Eight magnets in a row need an iron core under them. A servo rotor has two such rows, end to end, and for low cogging one must stand 7.5° from the other. Aim for a single part number: 24,000 a year.

- Shaft seat: 12.98 mm. Both cores sit on one straight 3 x 3 mm key, 36 mm long with round ends, which stands 1.2 mm out of the shaft.
- Magnets: 20 mm long, inner radius 11.9 mm, 1.6 mm apart at their sides. They are bonded on and must be evenly spaced.
- The core carries the magnets' flux from pole to pole.
- Torque: 2.05 N m peak, shared by the two rows. Speed up to 5000 rpm.
- No hoop stress from the fit on the shaft.
- The assembler must be able to see which way round a core goes.

The shape is constant along its length and has to conduct flux, so the core is pressed and sintered in steel, and only its bore is sized. Sintered steel takes hoop stress badly; the 13 mm bore therefore slides on the shaft with 0.02 mm of play and is bonded.

The offset comes from the keyway. It lies 3.75° off the middle of a pole. Turn the second core end for end and its poles lie 3.75° the other way: 7.5° between rows from one tool. A shallow dimple on one end face shows the side that goes outward.

Eight ribs, 1.5 mm wide and 0.6 mm high, space the magnets on the 23.8 mm outside. Under the keyway 4 mm of iron remains.

The key carries half the peak torque in each core: 1,025 N mm at 7.1 mm is 144 N, less than 10 MPa on its side.

CAD program (build123d, mm):

```python
"""Rotor core. One row of the rotor; its ribs space the magnets. Its keyway lies half the skew off a pole, so two cores with their dimples outward stand skewed."""

from build123d import *

cast_fillet = 0.8
lead_in = 0.4
punch_land = 0.2  # flat beside each chamfer of a sintered piece
sheet_t, sheets = 0.5, 80
stack_h = sheets * sheet_t
poles, row_skew = 8, 7.5
core_bore, core_od, core_h = 13, 23.8, stack_h / 2
core_rib_w, core_rib_h = 1.5, 0.6
core_mark_r, core_mark_d, core_mark_h = 9.5, 2, 0.3
bore_keyway_w = 3.02
bore_key_depth = 1.4
HANGING = (Align.CENTER, Align.CENTER, Align.MAX)


def half_section(points, rounded=()):
    """Half of a turned section, from (radius, height) corners; those in rounded get a casting's fillet."""
    with BuildSketch(Plane.XZ) as section:
        Polygon(*points, align=None)
        if rounded:
            fillet([section.vertices().sort_by_distance((*corner, 0))[0] for corner in rounded], cast_fillet)
    return section.sketch


def from_above(points, z):
    return Locations(*[(x, y, z) for x, y in points])


def sintered_bore(d, fit_d, h, lead=lead_in):
    """A bore of d, with the lead-ins of its finished size."""
    r, land = d / 2, fit_d / 2 + punch_land
    return half_section([(0, 0), (land + lead, 0), (land, lead), (r, lead), (r, h - lead), (land, h - lead), (land + lead, h), (0, h)])


def bore_keyway(fit_d, angle=0):
    """Toward -Y, or turned from there by angle."""
    with BuildSketch() as keyway:
        with PolarLocations(0, 1, angle):
            RectangleRounded(bore_keyway_w, fit_d / 2 + bore_key_depth, 0.15, align=(Align.CENTER, Align.MAX))
    return keyway.sketch


def core_bore_keyway():
    return bore_keyway(core_bore, -row_skew / 2)


def core_outline():
    with BuildSketch() as outline:
        Circle(core_od / 2)
        with PolarLocations(core_od / 2, poles, 180 / poles):
            RectangleRounded(2 * core_rib_h, core_rib_w, 0.3)
    return outline.sketch


bore = core_bore

with BuildPart() as core:
    extrude(core_outline(), core_h)
    revolve(sintered_bore(bore, core_bore, core_h), Axis.Z, mode=Mode.SUBTRACT)
    extrude(core_bore_keyway(), core_h, mode=Mode.SUBTRACT)
    with from_above([(0, core_mark_r)], core_h):
        Cone(core_mark_d / 2 - core_mark_h, core_mark_d / 2, core_mark_h, align=HANGING, mode=Mode.SUBTRACT)

result = core.part
```
